This block shares dry nitrogen among eight gas valves. It works at 0.3 bar and may see 1.35 bar if a regulator fails.

Datum: the mounting plate's face, with the block's middle as origin and x along its length. Two M4 x 12 screws come through the 3 mm plate at x -74 and +74. The eight outlets take 1/4-28 flat-bottom fittings with 8 mm hexagons. These seal on a flat floor 8 mm below the port's mouth and lead to tubes of 2.4 mm bore. All outlets must face away from the plate, where a mechanic reaches them. Supply and pressure gauge connect at the two ends with G1/8 fittings. There is room for a block 250 mm long, 30 wide and 50 high.

All eight valves may open together, and the last must not starve. We need 50 a year.

Only dry nitrogen passes, so 6061 aluminium is safe, and flat bar can be milled and drilled without tooling.

One gallery runs the whole length. I drill it at 8.8 mm, the tapping size of G1/8, so both ends are simply threaded 10 mm deep. Its 61 mm² exceed the 36 mm² of eight 2.4 mm tubes together, so the far outlet is fed nearly as well as the near one. A 2.5 mm hole joins each port to it.

The height adds up from the plate: 12.1 mm for the blind M4 holes with the drill's run-out, 3.5 mm of metal, the gallery, 2.6 mm under the ports' floors, and 8 mm of port. That makes 35 mm, and no screw hole breaks into the gas.

The ports stand 22 mm apart, which leaves room for a spanner round each 8 mm hexagon. With 18 mm beyond the outer ports the block is 190 mm long. At 20 mm wide it keeps 5 mm beside the end threads.

The part in FreeCAD (millimetres):

```python
"""Nitrogen manifold."""

import FreeCAD as App
import Part
from FreeCAD import Vector

X, Z = Vector(1, 0, 0), Vector(0, 0, 1)
PITCH = {2: 0.4, 2.5: 0.45, 3: 0.5, 4: 0.7, 5: 0.8, 6: 1, 6.35: 0.907, 9.73: 0.907}
TAP_DRILL = {2.5: 2.05, 3: 2.5, 4: 3.3, 5: 4.2, 6: 5, 6.35: 5.5, 9.73: 8.8}
PORT, G18 = 6.35, 9.73  # 1/4-28 UNF liquid port; G1/8 gas port
PORT_DEEP = 6.5
PORT_FLOOR = 8
LONG_PORTS = 8
MANIFOLD_PITCH = 22
MANIFOLD_END = 18
MANIFOLD_INSET = 21
MANIFOLD_W, MANIFOLD_H, GALLERY_Z, MANIFOLD_WAY = 20, 35, 20, 2.5


def holes(body, d, places, depth):
    """Each place is a point on the surface and the direction out of the body."""
    for point, up in places:
        body = body.cut(Part.makeCylinder(d / 2, depth, point, -up))
    return body


def tapped(body, d, places, depth, run_out=3):
    """Blind threads: the drill goes run_out pitches deeper than the tap."""
    body = holes(body, d, places, depth)
    return holes(body, TAP_DRILL[d], places, depth + run_out * PITCH[d])


def liquid_ports(body, places):
    """1/4-28 flat-bottom ports: the floor is the seat of the fitting's ferrule."""
    body = holes(body, PORT, places, PORT_DEEP)
    return holes(body, TAP_DRILL[PORT], places, PORT_FLOOR)


def in_a_row(count, pitch):
    return [pitch * (k - (count - 1) / 2) for k in range(count)]


def manifold_length(ports):
    return MANIFOLD_PITCH * (ports - 1) + 2 * MANIFOLD_END


def manifold_screws(ports):
    return manifold_length(ports) - 2 * MANIFOLD_INSET


MANIFOLD_TAP = 10


def manifold_ends(ports):
    return [(Vector(k * manifold_length(ports) / 2, 0, GALLERY_Z), X * k) for k in (-1, 1)]


def manifold_ports(ports):
    """They face away from the mounting plate."""
    return [(Vector(x, 0, MANIFOLD_H), Z) for x in in_a_row(ports, MANIFOLD_PITCH)]


def manifold_feet(ports):
    return [(Vector(side * manifold_screws(ports) / 2, 0, 0), -Z) for side in (-1, 1)]


ports = LONG_PORTS

manifold = Part.makeBox(
    manifold_length(ports), MANIFOLD_W, MANIFOLD_H,
    Vector(-manifold_length(ports) / 2, -MANIFOLD_W / 2, 0),
)
manifold = holes(manifold, TAP_DRILL[G18], manifold_ends(ports)[1:], manifold_length(ports))  # gallery
manifold = holes(manifold, G18, manifold_ends(ports), MANIFOLD_TAP)
manifold = liquid_ports(manifold, manifold_ports(ports))
manifold = holes(manifold, MANIFOLD_WAY, manifold_ports(ports), MANIFOLD_H - GALLERY_Z)
manifold = tapped(manifold, 4, manifold_feet(ports), MANIFOLD_TAP)

result = manifold.removeSplitter()
Part.show(result)
```
